Five ink tanks stand on a shelf on a printer's carriage, and their housing needs a rear wall, 300 a year, that keeps out light, since it cures the ink. From the carriage plate's front face (x = 0), the shelf's top (z = 0) and the middle (y = 0), the tanks begin at x = 27.8; the cover's sides lie at y = ±149 from x = 23.8 forwards, and the lid's underside is at z = 133.8. The lid's skirt hangs behind the wall, with its inner face at x = 23.5, and reaches down to z = 121. The shelf has M3 threads at x = 12, y = ±105, and an upstand 170 mm wide against the plate, whose bend reaches to x = 4; the plate has 3.4 mm holes at y = ±57, z = 112. The wall must also close the strip between itself and the plate, and support the lid.

Light decides the shape: the joints with shelf, cover and lid have to lap. The wall is 1.2 mm steel sheet, laser-cut and bent, with its front face at x = 25, which leaves 2.8 mm to the tanks.

Its foot turns back towards the carriage plate and stops 0.5 mm short of it. That closes the strip behind the wall, and two screws at y = ±105 hold it to the shelf. A notch in the foot passes the shelf's upstand.

Side flanges, 20 mm deep, turn forwards inside the cover's sides with 0.3 mm of play, so light that comes through this slit runs along the cover's side and misses the tanks. But at each lower corner, between the bends of foot and flange, the sheet leaves a hole of 2.4 x 2.4 mm that would let light straight in. Black sealant fills both holes after coating, flush with the flange's outer side, so that the cover still slides past. The side flanges rise 1.2 mm past the wall's upper edge, to z = 132.6 + 1.2 = 133.8, and carry the lid. High up, two 4.2 mm holes take pressed standoffs, 25 mm long, that bridge the space to the plate and stop the wall from swaying. It is brushed and powder-coated white.

CAD program (FreeCAD, mm):

```python
"""Tank back. Closes the tanks' housing behind; its foot lies on the shelf. Here z counts from 150 below the shelf's top."""

import math

import FreeCAD as App
import Part
from FreeCAD import Vector

X, Y, Z = Vector(1, 0, 0), Vector(0, 1, 0), Vector(0, 0, 1)
SIDES = (-1, 1)
CLEAR = {3: 3.4, 4: 4.5, 5: 5.5, 6: 6.6, 8: 9.0}
CLINCH_HOLE = 4.2
CLIP_T = 2
COVER_T = 1.2
CARRIAGE_W = 298
HOUSING_H = 285
WAIST_W = 170
SHELF_Z = 150
SHELF_SCREWS = (-57, -35, 35, 57)
POST_L = 25
TANK_BACK_X, LEDGE_Z = POST_L - COVER_T, SHELF_Z + COVER_T  # the wall's rear face, and the top of its foot
TANK_BACK_POSTS, LEDGE_SCREWS = [(s * SHELF_SCREWS[-1], 262) for s in SIDES], [(12, s * 105) for s in SIDES]


def slab(x0, x1, y0, y1, z0, z1):
    return Part.makeBox(x1 - x0, y1 - y0, z1 - z0, Vector(x0, y0, z0))


def drill(shape, points, way, d, depth):
    return shape.cut([Part.makeCylinder(d / 2, depth, Vector(*p), way) for p in points])


def flange(start, end, out, up, height, t, wider=0):
    """An edge flange with an inside radius of t. start and end lie on its outer corner, out points away
    from the sheet that carries it, up along the flange; its straight part is wider by so much at each end."""
    start, end = Vector(*start), Vector(*end)
    length = (end - start).Length
    along = (end - start) * (1 / length)

    def at(a, b):
        return start + out * a + up * b

    def middle(r):
        return at(-2 * t + r * math.sqrt(0.5), 2 * t - r * math.sqrt(0.5))

    bend = Part.Wire([
        Part.Arc(at(-2 * t, 0), middle(2 * t), at(0, 2 * t)).toShape(),
        Part.LineSegment(at(0, 2 * t), at(-t, 2 * t)).toShape(),
        Part.Arc(at(-t, 2 * t), middle(t), at(-2 * t, t)).toShape(),
        Part.LineSegment(at(-2 * t, t), at(-2 * t, 0)).toShape(),
    ])
    solids = [Part.Face(bend).extrude(along * length)]
    if height > 2 * t:
        corners = [at(-t, 2 * t), at(0, 2 * t), at(0, height), at(-t, height), at(-t, 2 * t)]
        leg = Part.Face(Part.makePolygon([p - along * wider for p in corners]))
        solids.append(leg.extrude(along * (length + 2 * wider)))
    return solids


t, w, x, top = COVER_T, CARRIAGE_W / 2 - 0.3, TANK_BACK_X, HOUSING_H - 2 * COVER_T
back = slab(x, x + t, 2 * t - w, w - 2 * t, SHELF_Z + 2 * t, top)
back = back.fuse(flange((x + t, 2 * t - w, SHELF_Z), (x + t, w - 2 * t, SHELF_Z), Z * -1, X * -1, x + t - 0.5, t, wider=2 * t))
back = back.cut(slab(0, 2 * CLIP_T + 0.5, -WAIST_W / 2 - 1, WAIST_W / 2 + 1, SHELF_Z, LEDGE_Z))  # round the shelf's flange
# after coating, black sealant fills the hole between the bends at each lower corner
for s in SIDES:
    back = back.fuse(flange((x, s * w, SHELF_Z + 3 * t), (x, s * w, top), Y * s, X, 20, t, wider=t))  # the lid rests on these
back = back.removeSplitter()
back = drill(back, [(a, y, SHELF_Z) for a, y in LEDGE_SCREWS], Z, CLEAR[3] + 0.4, t)
back = drill(back, [(x, y, z) for y, z in TANK_BACK_POSTS], X, CLINCH_HOLE, t)

result = back
Part.show(result)
```
